The screw cap on a drone's 20 litre spray tank needs a seal. The aircraft tips and shakes in flight, and the cap is opened at every filling, often many times a day.

Work from the flat inside face of the cap. There the cap's bore is 102.5 mm for the first 2 mm; beyond that it opens into a 108.2 mm groove. With the cap fully home, the neck's rim stops 1.6 mm from the flat face. The rim is flat from its 88 mm mouth out to 99 mm, and a small chamfer follows.

The seal must stay in the cap when the cap is off, without glue, and mustn't narrow the mouth. It meets crop chemicals and sun-warmed plastic, and there is hardly any pressure. One per aircraft, 2,000 a year.

Nothing here needs more than a flat shape, so a steel-rule die cuts it from firm closed-cell EPDM sponge sheet, which stays springy in water-based sprays and doesn't soak them up.

Sheet 2 mm thick in a 1.6 mm gap is squeezed by a fifth. That makes up for a neck rim that isn't perfectly flat, but in solid rubber the cap can't be turned fully home by hand. At 60 Shore A a fifth takes about 1 MPa, which is 1.6 kN over the rim's 1,616 mm²; with a friction coefficient of 0.3 the seal alone then drags with 22 N m, and a hand manages about 10. So the sheet is sponge: at about 0.08 MPa it takes 130 N, and drags with 2 N m. Friction in the cap's thread adds about as much again, and the ring's ears about 1 N m, which makes 5 N m, half of what a hand manages.

A plain ring of 102.9 mm, 0.4 mm more than the cap's bore, would be held there by its own spring alone. In sponge that spring is too weak: it grips with only about 0.1 N, and a wet ring that clings to the neck would come out of the cap. So the die leaves six ears on the ring's edge, each 12 mm wide, which reach out to 107 mm. They fold to pass the cap's thread, 103.2 mm inside, and spring out into the 108.2 mm groove behind it. The thread then reaches 1.9 mm under each ear. Its ridge fills about two fifths of a turn, so even if the ring clings to the neck while the cap is unscrewed, at least two ears are caught. Each takes roughly 1 N to fold back.

With the cap off, the ring may sag onto the thread; the neck's rim lifts it back as the cap is screwed on. Between its ears the ring is 101 mm outside. That leaves 0.75 mm all round in the bore, and the ears let it stray by only 0.6 mm, so its edge doesn't catch. The ears bend down between the bore's edge and the neck's chamfer, where 0.95 mm is free, and are squeezed by about half. They rub there at every closing and will wear first, but the sealing is done on the flat rim inside them. The bore is 88 mm, the same as the mouth: the rubber covers the whole 5.5 mm width of the flat rim and leaves the opening clear.

The part in CadQuery (millimetres):

```python
"""Filler seal."""

import cadquery as cq

NECK_D = 102
MOUTH_D = 88
THREAD_H = 2.5
THREAD_PLAY = 0.6
CAP_BORE = NECK_D / 2 + THREAD_PLAY
CAP_ROOT = CAP_BORE + THREAD_H  # the groove behind the cap's thread is as deep
FILLER_SEAL = (MOUTH_D, 2 * CAP_BORE - 2.2, 2)  # closed-cell sponge
EARS, EAR_D, EAR_W = 6, 2 * CAP_ROOT - 1.2, 12  # the cap's thread keeps them in


def ring(bore, outside, height):
    return cq.Workplane("XY").circle(outside / 2).circle(bore / 2).extrude(height)


def make_filler_seal():
    """A flat ring with ears on its edge."""
    bore, outside, height = FILLER_SEAL
    part = ring(bore, outside, height)
    ear = (
        cq.Workplane("XY")
        .box(EAR_D - outside, EAR_W, height, centered=(True, True, False))
        .edges("|Z")
        .fillet(2)
        .translate((outside / 2, 0, 0))
    )
    for i in range(EARS):
        part = part.union(ear.rotate((0, 0, 0), (0, 0, 1), i * 360 / EARS))
    return part


result = make_filler_seal()
```
